- One of two rails that hold a control cabinet of about 70 kg above a crawler's deck, so that cables can pass below it.
- The cabinet's floor must lie 100 mm above the deck.
- Two M6 screws per rail go down through the cabinet's floor and the rail into threads in the deck, 460 mm apart.
- Datum: the front screw. The cabinet's door face lies 60 mm ahead of it, its back 520 mm behind it. The rail stays between them. The door is 22 mm deep, and its lower edge swings level with the rail's top.
- Load: half the cabinet, some 340 N, with jolts from driving on gravel.
- Dust and splashes. 60 a year.

Strength hardly matters at 340 N. What counts is an exact height, a broad foot and little work. A box section of 100 × 60 × 3 mm in S235 stands on its 60 mm side and gives the height straight from stock. It is sawn to 546 mm and drilled; a bent channel would need two bends held to height.

The screws pass through 6.6 mm holes in the top and bottom walls. The 94 mm between the walls leaves room for a spacer sleeve round each screw, so that tightening does not dish the 3 mm walls. The rail runs from 30 mm ahead of the front screw to 56 mm behind the rear one, and so stays under the cabinet. The door's rear edge lies 38 mm ahead of the front screw. A rail that began 40 mm ahead would reach 2 mm under the door, and the 3 mm flange of its end plug would make that 5 mm, with no gap in height: the door would rub on it. From 30 mm, the plug stays 5 mm behind the door. The holes are not symmetrical, which the drilling fixture has to respect.

CAD program (FreeCAD, mm):

```python
"""Plinth. The origin is the middle of the rail, with z up and the front toward -y; the front screw, the brief's datum, stands at y = -243."""

import FreeCAD as App
import Part
from FreeCAD import Vector

DECK_Z = 490
CABINET_Y = (-730, -150)
CABINET_Z = (590, 1155)
DOOR_DEPTH = 22
CLEARANCE = {3: 3.4, 4: 4.5, 5: 5.5, 6: 6.6, 8: 9, 10: 11, 12: 13.5, 16: 17.5}


def rounded_bar(w, h, length, r):
    """A bar along y, about its middle, with its four long edges rounded."""
    bar = Part.makeBox(w, length, h, Vector(-w / 2, -length / 2, -h / 2))
    long_edges = [e for e in bar.Edges if e.BoundBox.YLength > length / 2]
    return bar.makeFillet(r, long_edges)


def box_section(w, h, wall, length):
    """Along y, about its middle."""
    outer = rounded_bar(w, h, length, 2 * wall)
    inner = rounded_bar(w - 2 * wall, h - 2 * wall, length, wall)
    return outer.cut(inner)


PLINTH_W = 60
PLINTH_SCREWS_Y = (-670, -210)
CABINET_FRONT = CABINET_Y[0] + DOOR_DEPTH + 2
PLINTH_ENDS = CABINET_FRONT + 6, CABINET_Y[1] - 4  # in front, the end plug's 3 mm flange stays 5 mm behind the door
PLINTH_H, PLINTH_Y = CABINET_Z[0] - DECK_Z, sum(PLINTH_ENDS) / 2


def make_plinth():
    rail = box_section(PLINTH_W, PLINTH_H, 3, PLINTH_ENDS[1] - PLINTH_ENDS[0])
    # each screw passes through both the top and the bottom wall
    holes = [
        Part.makeCylinder(CLEARANCE[6] / 2, PLINTH_H + 2, Vector(0, y - PLINTH_Y, -PLINTH_H / 2 - 1))
        for y in PLINTH_SCREWS_Y
    ]
    return rail.cut(holes)


result = make_plinth()
Part.show(result)
```
